A dark pane closes the front of a store robot's camera head and hides what is inside. Behind it a depth camera looks ahead and down, and must not see its own flash mirrored.

Datum: the seat's knee line at mid-width, seen from outside.
- Seat: a frame 128 mm wide. Above the knee it is upright for 63 mm; below, it leans back 20 degrees for 63 mm of height. The knee is rounded to about 60 mm.
- M3 threads in the frame: 52 mm left and right, 51 mm above and below the knee.
- Camera: its axis meets the pane at the knee, 17 mm left, pointing 35 degrees down. Two lenses, 10 mm apart, sit 53 mm behind. The field is 54 degrees across and 38 upright; a few degrees may be lost at the sides.
- A 16 mm snap-in plug, 43 mm right and 24 mm below, for panels of 0.8 to 3.2 mm.
- 150 a year.

Any pane in front of the lenses would mirror the flash, so the camera gets an open hole and the pane is only a surround. Tinted acrylic, 2 mm thick, hides the rest. It is laser-cut, then bent hot over a form to the seat's 20 degrees with a 60 mm radius, which needs no mould.

The pane is 120 mm wide and stops 4 mm inside the frame all round, with corners rounded by 8 mm. Four 3.6 mm holes take the M3 screws, and a 16 mm hole the plug.

The opening is a trapezoid, 76 mm wide at the bottom and 54 mm at the top, because the view spreads as it runs down. At the knee it is 63 mm wide. A lens 5 mm off the axis then sees atan(26.4 / 53) = 26 of its 27 degrees on the near side, and its rim a little less.

The part in build123d (millimetres):

```python
"""Front head window.

x runs right from mid-width, y to the rear and z up from the floor; the seat's knee line, before rounding, is at y = -174, z = 1935.
HEAD_EYE_X and HEAD_PLUG_X count from the robot's middle, where the pane's mid-width is at HEAD_X.
"""

import math
from build123d import *

LENS_T = 2
HEIGHT = 2000
TOWER_HALF = 140
HEAD_X, HEAD_W, HEAD_PROUD, HEAD_KNEE, HEAD_LOW, HEAD_TILT = 197, 128, 36, 1935, 1872, 20
HEAD_EYE_X, HEAD_EYE_Z, HEAD_EYE_W = 180, (1899, 1959), (76, 54)  # the trapezoid opening
HEAD_PLUG_X, HEAD_PLUG_Z, HEAD_PLUG_D = 240, 1911, 16
HEAD_SCREW_X, HEAD_SCREW_Z = 52, (1884, 1986)  # in the window's corners
HIGH = (Align.CENTER, Align.CENTER, Align.MAX)
SIDES = (1, -1)
LEFT = (1, 0, 0)  # the robot's own left, which is right as seen from outside
FRONT = (0, -1, 0)


def sin(degrees):
    return math.sin(math.radians(degrees))


def cos(degrees):
    return math.cos(math.radians(degrees))


def tan(degrees):
    return math.tan(math.radians(degrees))


def polygon(points, radius=0.0):
    with BuildSketch() as outline:
        with BuildLine():
            Polyline(*points, close=True)
        make_face()
        if radius:
            fillet(outline.vertices(), radius)
    return outline.sketch.face()


def along_x(outline, x0, x1):
    """A prism of an outline drawn in (y, z)."""
    return Solid.extrude(Plane.YZ.offset(x0) * outline, (x1 - x0, 0, 0))


def along_y(outline, y0, y1):
    """A prism of an outline drawn in (x, z)."""
    return Solid.extrude(Plane.XZ.offset(-y0) * outline, (0, y1 - y0, 0))


def along_z(outline, z0, z1):
    return Solid.extrude(Plane.XY.offset(z0) * outline, (0, 0, z1 - z0))


def facing(way, *points):
    """Places at the points, their z along way."""
    return [Plane(point, z_dir=way).location for point in points]


def drill(places, d, depth):
    """Plain holes in the piece being built."""
    with Locations(*places):
        Cylinder(d / 2, depth, align=HIGH, mode=Mode.SUBTRACT)


def folded(path, t, radius=None):
    """Section of a folded sheet. The path is one face of it; the metal lies to the path's left."""
    radius = radius or t
    points = [Vector(*p) for p in path]
    ways = [(b - a).normalized() for a, b in zip(points, points[1:])]
    lefts = [Vector(-w.Y, w.X) for w in ways]
    other = [p + (a + b) * (t / (1 + a.dot(b))) for p, a, b in zip(points, lefts[:1] + lefts, lefts + lefts[-1:])]
    with BuildSketch() as section:
        add(polygon(points + other[::-1]))
        for k in range(1, len(points) - 1):
            to_left = ways[k - 1].cross(ways[k]).Z > 0
            for corner, outside in ((points[k], to_left), (other[k], not to_left)):
                fillet(section.vertices().sort_by_distance(corner)[0], radius + t * outside)
    return section.sketch.face()


def head_path(less=0.0):
    """The head window's inner face in (y, z), from top to bottom."""
    y = -TOWER_HALF - HEAD_PROUD + LENS_T
    return [(y, HEIGHT - 2 - less), (y, HEAD_KNEE), (y + (HEAD_KNEE - HEAD_LOW - less) * tan(HEAD_TILT), HEAD_LOW + less)]


HEAD_BEND_R = 60


def on_head_window(x, z):
    """On the outside of the front head window's leaning part, from the window's middle."""
    _, (y, knee), _ = head_path()
    return Plane((x - HEAD_X, y + (knee - z) * tan(HEAD_TILT), z), LEFT, (0, -cos(HEAD_TILT), -sin(HEAD_TILT))).offset(LENS_T)


HEAD_SCREWS = [
    *(on_head_window(HEAD_X + side * HEAD_SCREW_X, HEAD_SCREW_Z[0]).location for side in SIDES),
    *facing(FRONT, *[(side * HEAD_SCREW_X, -TOWER_HALF - HEAD_PROUD, HEAD_SCREW_Z[1]) for side in SIDES]),
]

half = [(width / 2, z) for width, z in zip(HEAD_EYE_W, HEAD_EYE_Z)]
eye = Pos(HEAD_EYE_X - HEAD_X, 0) * polygon(half + [(-x, z) for x, z in half[::-1]], 3)
with BuildPart() as window:
    add(along_x(folded(head_path(4)[::-1], LENS_T, HEAD_BEND_R), 4 - HEAD_W / 2, HEAD_W / 2 - 4))
    short = window.edges().filter_by(lambda edge: abs(edge.length - LENS_T) < 0.01).sort_by(Axis.Z)
    fillet(short[:2] + short[-2:], 8)
    # The opening is cut square to the sheet above and below the knee.
    add(along_y(eye, -200, 0).split(Plane.XY.offset(HEAD_KNEE - 5)), mode=Mode.SUBTRACT)
    lean = on_head_window(HEAD_EYE_X, HEAD_KNEE)
    below = [(x, (z - HEAD_KNEE) / cos(HEAD_TILT)) for x, z in half]
    add(lean * along_z(polygon(below + [(-x, y) for x, y in below[::-1]], 3), -8, 8).split(Plane.XZ), mode=Mode.SUBTRACT)
    drill([on_head_window(HEAD_PLUG_X, HEAD_PLUG_Z)], HEAD_PLUG_D, LENS_T)
    drill(HEAD_SCREWS, 3.6, LENS_T)

result = window.part
```
